- Sole under a corner leg of a free-standing control cabinet.
- Leg: an angle of 1.5 mm folded sheet, 70 mm along each side, with a 3.5 mm outside corner radius. Its lower edge is bare.
- Datum: the leg's outer corner. Nothing should stand out beyond the cabinet's two outer faces, where shoes pass.
- Load: about 80 kg of cabinet on four legs, plus a person leaning on one corner. Take 1.2 kN on one leg.
- Stands on painted or bare concrete, which is swept and mopped.
- The cabinet is slid into place by hand.
- 240 a year.

On its bare edge the leg would stand on about 208 mm² of sheet, and 1.2 kN would press at nearly 6 MPa and cut into floor paint as the cabinet is slid. Over a square plate of 70 × 70 mm this comes to 0.25 MPa on average. Near the leg it is more, as a 3 mm plate held along two edges bends before it presses evenly: spread inward at 45° through the plate, the load stands on a strip 4.5 mm wide, about 610 mm², at 2 MPa. That is still only a third of the bare edge's pressure, and under a flat face.

The plate fills the square that the angle encloses, so both outer edges are flush with the cabinet and the inside gives a ledge for the weld. Its corners have the leg's 3.5 mm radius.

It is 3 mm S235, twice the leg's thickness: stiff enough to stay flat when welded to thin sheet, and low enough not to show. It is laser-cut and tumbled, which takes off the burr that would scratch the floor, and painted with the cabinet.

CAD program (build123d, mm):

```python
"""Console foot. The origin is in the middle of its underside, with z up; the leg's outer corner is at a corner of the square, 35 from the middle in x and in y."""

from build123d import *

X, Y, Z = Vector(1, 0, 0), Vector(0, 1, 0), Vector(0, 0, 1)
CAP_T = 3
STILE = 70


def across(way, at=0):
    """The sketch plane square to an axis: (y, z) for X, (x, z) for Y, (x, y) for Z."""
    return Plane.YZ.offset(at) if way == X else Plane.XZ.offset(-at) if way == Y else Plane.XY.offset(at)


def outline(plane, corners):
    """A sketch through corners (u, v) or (u, v, radius)."""
    with BuildSketch(plane) as sketch:
        Polygon(*[c[:2] for c in corners], align=None)
        for u, v, radius in (c for c in corners if len(c) == 3):
            fillet(sketch.vertices().sort_by_distance((u, v, 0))[0], radius)
    return sketch.sketch


def prism(way, corners, start, end, mode=Mode.ADD):
    extrude(outline(across(way, start), corners), end - start, dir=way, mode=mode)


def oblong(u, v, radius):
    (u0, u1), (v0, v1) = [s if isinstance(s, tuple) else (-s / 2, s / 2) for s in (u, v)]
    return [(u0, v0, radius), (u1, v0, radius), (u1, v1, radius), (u0, v1, radius)]


with BuildPart() as p:
    prism(Z, oblong(STILE, STILE, 3.5), 0, CAP_T)

result = p.part
```
